Front of a 400 V car charging connector, with seven contacts. Sizes in mm; datum: the handle's front edge on the axis, z toward the car, flat side up.

- IEC 62196-2 Type 2: outside 63x56, rim at z 39; well 51.8 across, flat at 18.9, 35.5 deep. Tubes of 13.8 and 9.3 end 8 below the rim.
- Power contacts at (0,0), (±16,0), (±8,-13.9): body 8.6, collar 10.5 from z -4 to -6, mouths at z 27 (earth 29), for 6 mm pins.
- Signal contacts at (±8,11.2): body 5.4, collar 7, mouths at z 17.5, for 3 mm pins.
- All load from behind; a retainer closes at z -7.5 with three 2.9 screws and presses a 2 mm silicone seal on the tubes' rear ends at z -6.
- Handle: lip of 56.4 bore from z 0 to -3, over a 53x2 O-ring; keys at y 28.1.
- Rubber dust cap: round, pushed over the nose until its mouth, of 62.8 bore, is at z 0.8.
- The car's bolt enters at z 20 from left, right or top; tug 150 N.
- IP44; 20,000 a year.

A gauge checks this face, so it is one injection moulding with no seam through the well. Glass-filled PA6 is stiff enough to keep the tubes in place, and a flame-retardant grade suits live contacts.

- **Contacts:** each slides in from behind until its collar meets a shoulder at z -4. In front, the power bores narrow to 6.7 mm, which lets the 6 mm pin in but not the contact out.
- **Bolt:** three recesses, 6 mm wide and about 3.6 deep, take it. A 150 N tug presses on one with 150/(6 x 3.6) = 7 MPa. About 1.6 mm of wall remains, so the well stays closed.
- **Handle:** a groove 53.2 mm across takes lip and O-ring and squeezes the 2 mm cord to 1.6. The flange behind it holds against a pull, and its flat meets the keys.
- **Back:** it is hollowed round the tubes, which leaves a floor of 2.5 mm instead of a thick block.

CAD program (CadQuery, mm):

```python
"""Connector nose."""

from math import cos, radians, sin, sqrt, tan
import cadquery as cq

DRAFT = 0.6
SCREW_PILOT = {2.9: 2.4, 3.5: 2.9}  # thread-forming screws
WALL = 3
NOSE_D, NOSE_FLAT, NOSE_L, WELL_D, WELL_FLAT, WELL_DEPTH = 63, 24.5, 39, 51.8, 18.9, 35.5
POWER_WAYS = {"PE": (0, 0), "N": (16, 0), "L3": (8, -13.9), "L2": (-8, -13.9), "L1": (-16, 0)}  # seen from the car, CP, L1 and L2 lie on the left
SIGNAL_WAYS = {"CP": (-8, 11.2), "PP": (8, 11.2)}
POWER_TUBE, SIGNAL_TUBE, TUBE_Z, WELL_Z = 13.8, 9.3, NOSE_L - 8, NOSE_L - WELL_DEPTH
COLLAR_Z = -4
SEAL_Z = -6
RETAINER_Z = -7.5
SLEEVE_R = 26.6
SLEEVE_BORE = 24.2
SEAT_R = 31.5
KEY_Y = 28
LOCK_Z = 20
RETAINER_SCREWS = [(21.5 * cos(radians(a)), 21.5 * sin(radians(a))) for a in (90, 210, 330)]
POWER_SOCKET = dict(mouth=27, grip=5.7, relief=6.3, depth=21, drilled=21.5, slit=19, kerf=0.8, finger=8, body=8.6, collar=10.5, shank=6, barrel=4.4, core=2.4)
SIGNAL_SOCKET = dict(mouth=17.5, grip=2.8, relief=3.2, depth=10, drilled=12, slit=11, kerf=0.8, finger=4.4, body=5.4, collar=7, shank=4, barrel=2.8, core=1.2)


def turned(profile):
    """A body about z from (r, z) corners."""
    return cq.Workplane("XZ").polyline(profile).close().revolve(360, (0, 0, 0), (0, 1, 0))


def post(d, tip, root):
    """A drafted boss or core pin on z, d across at its tip."""
    return turned([(0, tip), (d / 2, tip), (d / 2 + abs(tip - root) * tan(radians(DRAFT)), root), (0, root)])


def pad(length, width, root, tip, draft):
    """A drafted rib or pocket on z, length x width at its root."""
    inset = 2 * (tip - root) * tan(radians(draft))
    return (
        cq.Workplane("XY", origin=(0, 0, root))
        .rect(length, width)
        .workplane(offset=tip - root)
        .rect(length - inset, width - inset)
        .loft(ruled=True)
    )


def flatted(d, flat, z):
    """A circle with a flat on its +y side, drawn at height z."""
    x = sqrt((d / 2) ** 2 - flat**2)
    return cq.Workplane("XY", origin=(0, 0, z)).moveTo(-x, flat).threePointArc((0, -d / 2), (x, flat)).close()


def at(points, body):
    """Copies of a body at the given points."""
    return cq.Workplane("XY").pushPoints(list(points)).eachpoint(lambda loc: body.val().moved(loc))


WAYS = [(POWER_WAYS, POWER_TUBE, POWER_SOCKET), (SIGNAL_WAYS, SIGNAL_TUBE, SIGNAL_SOCKET)]


def lock_recess(angle):
    """Where the car's bolt enters the nose: from either side, or from above at 90 degrees."""
    skin = NOSE_FLAT if angle == 90 else NOSE_D / 2
    return (
        pad(8, 6, skin - 3.8, skin, -1)
        .rotate((0, 0, 0), (0, 1, 0), 90)
        .rotate((0, 0, 0), (0, 0, 1), angle)
        .translate((0, 0, LOCK_Z))
    )


nose = flatted(NOSE_D, NOSE_FLAT, WELL_Z).extrude(WELL_DEPTH, taper=0.75).faces(">Z").edges().chamfer(0.8)
# collar for the cap, groove for the O-ring and the handle's lip, flange that seats in the handle
nose = nose.union(
    turned([(0, WELL_Z), (NOSE_D / 2 + 0.2, WELL_Z), (NOSE_D / 2 + 0.2, 0.2), (SLEEVE_R, 0), (SLEEVE_R, -WALL - 0.15), (SEAT_R, -WALL - 0.3),
            (SEAT_R, -5.9), (SLEEVE_R, -6.1), (SLEEVE_R, RETAINER_Z), (0, RETAINER_Z)])
)
nose = nose.cut(flatted(WELL_D + 0.7, WELL_FLAT + 0.35, NOSE_L).extrude(-WELL_DEPTH, taper=DRAFT))
nose = nose.cut(cq.Workplane("XY").box(32, 6, 4).translate((0, KEY_Y + 3, -WALL - 2)))  # the flange's flat is the key
nose = nose.cut(post(2 * SLEEVE_BORE, 1, RETAINER_Z))
nose = nose.union(at(RETAINER_SCREWS, post(6.4, RETAINER_Z, 1)))
nose = nose.cut(at(RETAINER_SCREWS, post(SCREW_PILOT[2.9] - 0.1, 1.7, RETAINER_Z)))
for ways, tube, socket in WAYS:
    for boss in (post(tube - 0.3, TUBE_Z, WELL_Z), post(tube - 0.4, SEAL_Z, 1)):
        nose = nose.union(at(ways.values(), boss))
    for core in (
        post(socket["body"] + 0.1, socket["mouth"] + 2.4, SEAL_Z),
        post(socket["collar"] + 0.2, COLLAR_Z, SEAL_Z),
        post(socket["relief"] + 0.4, TUBE_Z, SEAL_Z),
    ):
        nose = nose.cut(at(ways.values(), core))
for angle in (0, 90, 180):
    nose = nose.cut(lock_recess(angle))

result = nose
```
